Each arm of a toy quadcopter has a light strip inside, and we need the window that lets it shine out below and to the sides. The pilot reads the craft's heading from it.

Datum: the rim of the opening inside the arm, height 0, down negative.

- Opening: a slot with round ends, 18.2 × 5.8 mm, narrowing slightly downward. The rim round it is 0.9 mm wide.
- Arm's outer skin: about 3 mm below the rim at the slot's middle.
- Light strip: 5.6 mm wide and flat, fixed with its face at +0.8 mm. The LEDs hang below it and need a space 4 mm wide. Its own screw sits 13 mm from the slot's middle.

The window goes in from inside and carries no load. There is room for 10 mm below the skin. Four a craft makes 800,000 a year.

Clear PS moulds well in thin walls, and with no load its brittleness matters little. The piece is a small tub, 18 × 5.6 mm, that drops through the slot with 0.1 mm to spare all round.

It hangs on a flange of 19.8 × 7.4 mm. The flange is 0.8 mm thick, which fills the gap under the light strip, so the strip's screw holds both pieces.

The tub is 4.8 mm deep and stands about 1.8 mm proud of the skin at its middle. A flush window would show light only from below. The hollow is 4 mm wide at its mouth for the LEDs. Walls and floor are 0.8 mm, with 3° of draft on the sides for easy release. The lower edge is rounded by 1.6 mm outside and 0.8 mm inside.

The model, in CadQuery:

```python
"""Lens."""

import cadquery as cq

LENS_L = 18
LENS_W = 5.6
LENS_H = 4.8
LENS_T = 0.8


def drafted(length, width, root, tip, draft):
    """A stadium at height root, drawn up or down to tip, narrowing by draft."""
    return (
        cq.Workplane("XY", origin=(0, 0, root))
        .slot2D(length, width)
        .extrude(tip - root, taper=draft)
    )


def make_lens():
    """Clear tub that drops through the arm from inside and hangs on its flange"""
    tub = drafted(LENS_L, LENS_W, 0, -LENS_H, 3).faces("<Z").edges().fillet(1.6)
    flange = drafted(LENS_L + 1.8, LENS_W + 1.8, 0, LENS_T, 2)
    hollow = (
        drafted(LENS_L - 1.6, LENS_W - 1.6, LENS_T, LENS_T - LENS_H, 3)
        .faces("<Z")
        .edges()
        .fillet(0.8)
    )
    return tub.union(flange).cut(hollow)


result = make_lens()
```
